A mobile base carries its batteries in a bay slung under the frame. Two cross beams hold that bay up; this is one of them. Measure y from the base's centreline and z from the beam's underside.

- Two longitudinal frame beams, 40 mm wide, cross at y = ±189 and rest on it at z = 40. The joint is permanent.
- The bay's roof lies flat against the underside.
- M6 screws come up from below: at y = ±120 and ±340 for the bay, and at y = ±393 for the side panels. They are undone for service.
- The side panels' inner faces are at y = ±407. The bumper carriers overlap the beam's ends by 4 mm of its width; their inner faces are at y = ±403.
- Bay, packs and electronics weigh about 60 kg over both beams; allow three times that for bumps.
- Outdoor use, with spray from the wheels.
- 200 a year.

The beam spans between fixed heights and needs six strong threads in its underside. A 40 × 40 mm square tube in 6063-T6 fills the 40 mm exactly, welds well and needs only a saw and a drill.

Load is small. Each bay screw carries 60 × 9.81 × 3 / 8 = 221 N. The outer one hangs 151 mm beyond the longitudinal beam, so the moment is 33 N m. A 2 mm wall gives a section modulus of 3540 mm³ and thus 9 MPa, low even for metal softened by welding.

Two millimetres is too thin for a lasting M6 thread, so six 9 mm holes in the lower wall take rivet nuts. The hollow leaves room for their bodies and the screw tips.

The tube is 804 mm long, which leaves 1 mm free to the bumper carrier at each end. A tube of 806 mm would just reach the carriers, and a long saw cut, weld distortion or paint would make it foul. Outside the last hole there is 4.5 mm of metal. The ends stay square and open.

The model, in CadQuery:

```python
"""Bay beam. The origin is at the middle of the tube, so its underside is at z = -20."""

import cadquery as cq

BODY_Y = 409
SHEET = 2
PANEL_BOLT_Y = 393
BAND_T = 4
BEAM = 40
BEAM_WALL = 2
BAND_Y = BODY_Y - SHEET - BAND_T
END_GAP = 1  # to each bumper carrier, for the saw cut, weld distortion and paint
BEAM_INNER_R, RIVET_NUT_D = 1, 9
BAY_BOLT_YS = (-340, -120, 120, 340)


def rounded_bar(w, h, r, half):
    return cq.Workplane("XZ").rect(w, h).extrude(half, both=True).edges("|Y").fillet(r)


def tube(w, h, wall, half):
    outer = rounded_bar(w, h, wall + BEAM_INNER_R, half)
    return outer.cut(rounded_bar(w - 2 * wall, h - 2 * wall, BEAM_INNER_R, half))


BAY_BEAM_NUTS = [(0, y) for y in (-PANEL_BOLT_Y, *BAY_BOLT_YS, PANEL_BOLT_Y)]
half = BAND_Y - END_GAP

nut_holes = (
    cq.Workplane("XY", origin=(0, 0, -BEAM / 2))
    .pushPoints(BAY_BEAM_NUTS)
    .circle(RIVET_NUT_D / 2)
    .extrude(BEAM_WALL)
)

result = tube(BEAM, BEAM, BEAM_WALL, half).cut(nut_holes)
```
